The lowest and the highest field of four wall bays in a robot welding cell need the same closure, which stops spatter, arc light and hands. The posts stand 1,212.6 mm apart with a filler at one side, drawn 4.76 mm thick and picked to suit each bay; measured from the deck, the lower field ends at 496.5 mm, the upper one runs from 1,676.5 to 2,173 mm, and the posts have M5 threads 160 mm above and below the middle of each closure, 24 mm behind its flat face. It carries its own weight and people leaning on it. At 160 a year it should hang and come off without special tools.

A flat sheet this wide would drum and bow, so I fold all four edges back by 44 mm into a pan. The folds stiffen it, and the side ones lie against post and filler.

The screws go sideways through these flanges from within the pan. On the right wall their heads can only be reached from inside the cell; on the back wall, where the flat face looks inward, they can be undone from outside with a hexagon key. The holes are 6.6 mm for M5, at the two given heights on each side.

The material is DC01, 1.9 mm thick, which bends cleanly to a 2 mm inner radius on the brake. The flanges stop short of the corners, so nothing collides in bending and no corner needs welding before the coating.

The pan is 1,207.9 x 493.5 mm, which leaves 2 mm at deck or beam and 2 mm to the next panel. Across, it fills the drawn bay without play, so the filler is picked once the posts are welded. Top and bottom are alike, so one part fits both fields.

Left open, the 2 mm slits would let arc light and spatter straight through the wall, and so would each corner, by a 3.9 mm square where the flanges stop. Once the pans hang, I therefore have slits and corners filled from post to post with a bead of black heat-resistant silicone, at least 5 mm deep, which must cure before the first arc is struck. A knife frees the pan again, and it gets a new bead when it goes back.

The model, in CadQuery:

```python
"""Low panel. The middle of its flat face is the origin; y points up the wall, and z out of that face, away from the flanges.

Once it hangs, its seams and open corners are filled with black heat-resistant silicone.
"""

import math
import cadquery as cq

SHEET = 1.9
LIGHT = 4.76
DECK = 305  # top of the deck
POST = 76.2
POST_TOP = 2478
LEFT_WALL = -831.5
RIGHT_WALL = 3035
PANEL_DEPTH, PANEL_HOLE, PANEL_GAP, PANEL_MIDDLE = 44, 24, 2, 588  # flange, its screw line, seam, height of the two middle rows
PANEL_M = 5  # the panels' screws take one diameter in a post's wall
SHIM = LIGHT


def folded(plane, span, length, depth, t):
    """A strip bent down at both ends of its span; its thickness lies inside that line."""
    side = span / 2
    bend = t + bend_radius(t)
    return (
        cq.Workplane(plane)
        .moveTo(side, -depth)
        .vLineTo(-bend)
        .tangentArcPoint((side - bend, 0), relative=False)
        .hLineTo(bend - side)
        .tangentArcPoint((-side, -bend), relative=False)
        .vLineTo(-depth)
        .hLineTo(t - side)
        .vLineTo(-bend)
        .tangentArcPoint((bend - side, -t), relative=False)
        .hLineTo(side - bend)
        .tangentArcPoint((side - t, -bend), relative=False)
        .vLineTo(-depth)
        .close()
        .extrude(length / 2, both=True)
    )


def bend_radius(t):
    return math.ceil(t if t < 6 else 1.5 * t)


def tray(width, height, depth, t=SHEET):
    """A pan folded from one sheet: its face is z = 0, and its flanges reach down."""
    corner = t + bend_radius(t)
    across = folded("XZ", width, height - 2 * corner, depth, t)
    up = folded("YZ", height, width - 2 * corner, depth, t)
    return across.union(up)


POST_H = POST_TOP - DECK
PANEL_END = (POST_H - 2 * PANEL_MIDDLE - 5 * PANEL_GAP) / 2
PANEL_SCREW = 160  # above and below the middle of a row
WALL_PITCH = (RIGHT_WALL - LEFT_WALL) / 3
PANEL_WIDTH = WALL_PITCH - POST - SHIM

screws = (
    cq.Workplane("YZ")
    .pushPoints([(-PANEL_SCREW, -PANEL_HOLE), (PANEL_SCREW, -PANEL_HOLE)])
    .circle((PANEL_M + 1.6) / 2)
    .extrude(PANEL_WIDTH, both=True)
)

result = tray(PANEL_WIDTH, PANEL_END, PANEL_DEPTH).cut(screws)
```
